Two a year are needed of a carrier for an aircraft's 44 V distribution board, which must come out forward for repair. Let x run forward from the rear frame's front face, and z up from the top of the sill in the front frame's window. The frames are 6 mm thick and 110 mm apart; the window is about 175 mm wide at its sill. The rear frame has two slots at sill level, 20.6 x 4.4 mm, 45 mm either side of the middle. Below the sill, the end of an aluminium floor lies flush with the front frame's front face, with two M3 threads 35 mm down and 44 mm apart. The board measures 96 x 128 mm, has holes 86 x 118 mm apart, and soldered lead ends stick out below. A backup battery of 56 x 22 mm and 50 g goes beside it. Heavy leads tug at the board during assembly.

The carrier should slide in blind, lock at the back and be screwed only at the front. Two tongues, 20 mm wide and chamfered, enter the rear frame's slots. The plate's front end rests on the sill, and a lip 60 mm wide hangs down in front of the frame. Two M3 screws through it reach the floor's threads.

The plate is 162 mm wide, so it passes the window with about 6 mm on each side, and has room for board and battery next to each other. It is 4 mm thick.

Printed PA12 suits it because it insulates, and because plate, lip and bosses become one piece. In sheet metal they would need bends, spacers and an insulating layer.

Four bosses lift the board by 7 mm, clear of the soldered ends, and take thread-forming screws. Openings under the board and in the lip save weight.

The model, in build123d:

```python
"""Power sled. Two tongues enter the rear frame; the lip lies on the front one and is screwed to the end of the aluminium floor.
Coordinates are the aircraft's: the rear frame's front face is at x = -56, and the top of the sill at z = 360."""

from build123d import *

def corners(x, y):
    return [(i * x / 2, j * y / 2) for i in (-1, 1) for j in (-1, 1)]


X = Vector(1, 0, 0)
Z = Vector(0, 0, 1)
SIDES = (("left", 1), ("right", -1))
CLEAR = {2: 2.4, 2.2: 2.6, 2.9: 3.3, 3: 3.4, 4: 4.5, 5: 5.5}
PILOT = {2.2: 1.7, 2.9: 2.3}  # for thread-forming screws in nylon
FRAME_T = 6
FRAME_X = (-62, 54)
DECK_W = 160
SLED_Z, SLED_T, SLED_BOSS, SLED_LIP, SLED_SCREW_Y, SLED_TONGUE = 360, 4, 7, (60, 40), 22, (45, 20)  # the power board slides out forward on this
FLOOR_Z = 322
FLOOR_T = 6.35
POWER_BOARD, POWER_AT = (96, 128), (-1, -14)
BOARD_MARGIN = 5


def block(x0, x1, y0, y1, z0, z1):
    return Solid.make_box(abs(x1 - x0), abs(y1 - y0), abs(z1 - z0), Plane((min(x0, x1), min(y0, y1), min(z0, z1))))


def rod(at, along, d, length):
    return Solid.make_cylinder(d / 2, length, Plane(at, z_dir=along))


SLED_SCREWS = [(s * SLED_SCREW_Y, FLOOR_Z + FLOOR_T / 2) for _, s in SIDES]


def board_holes(size, at=(0, 0)):
    return [(at[0] + x, at[1] + y) for x, y in corners(size[0] - 2 * BOARD_MARGIN, size[1] - 2 * BOARD_MARGIN)]


rear, front, top = FRAME_X[0] + FRAME_T + 0.5, FRAME_X[1] + FRAME_T, SLED_Z + SLED_T
with BuildPart() as sled:
    with BuildSketch(Plane.XY.offset(SLED_Z)):
        with Locations(((rear + front) / 2, 0)):
            RectangleRounded(front - rear, DECK_W + 2, 3)
        with Locations(*[(rear, s * SLED_TONGUE[0]) for _, s in SIDES]):
            RectangleRounded(2 * FRAME_T + 1, SLED_TONGUE[1], 3)
        with Locations(POWER_AT):
            RectangleRounded(POWER_BOARD[0] - 26, POWER_BOARD[1] - 30, 10, mode=Mode.SUBTRACT)
    extrude(amount=SLED_T)
    chamfer(sled.faces().sort_by(Axis.X)[:2].edges().filter_by(Axis.Y), 0.6)
    add([block(front, front + SLED_T, -SLED_LIP[0] / 2, SLED_LIP[0] / 2, SLED_Z - SLED_LIP[1], top), *(rod((x, y, top), Z, 7, SLED_BOSS) for x, y in board_holes(POWER_BOARD, POWER_AT))])
    add([*(rod((x, y, SLED_Z), Z, PILOT[2.9], 20) for x, y in board_holes(POWER_BOARD, POWER_AT)), *(rod((front, y, z), X, CLEAR[3], SLED_T) for y, z in SLED_SCREWS)], mode=Mode.SUBTRACT)
    with BuildSketch(Plane.YZ.offset(front)):
        with Locations((0, SLED_Z - SLED_LIP[1] / 2 + 2)):
            RectangleRounded(SLED_LIP[0] - 22, SLED_LIP[1] - 18, 5)
    extrude(amount=SLED_T, mode=Mode.SUBTRACT)

result = sled.part
```
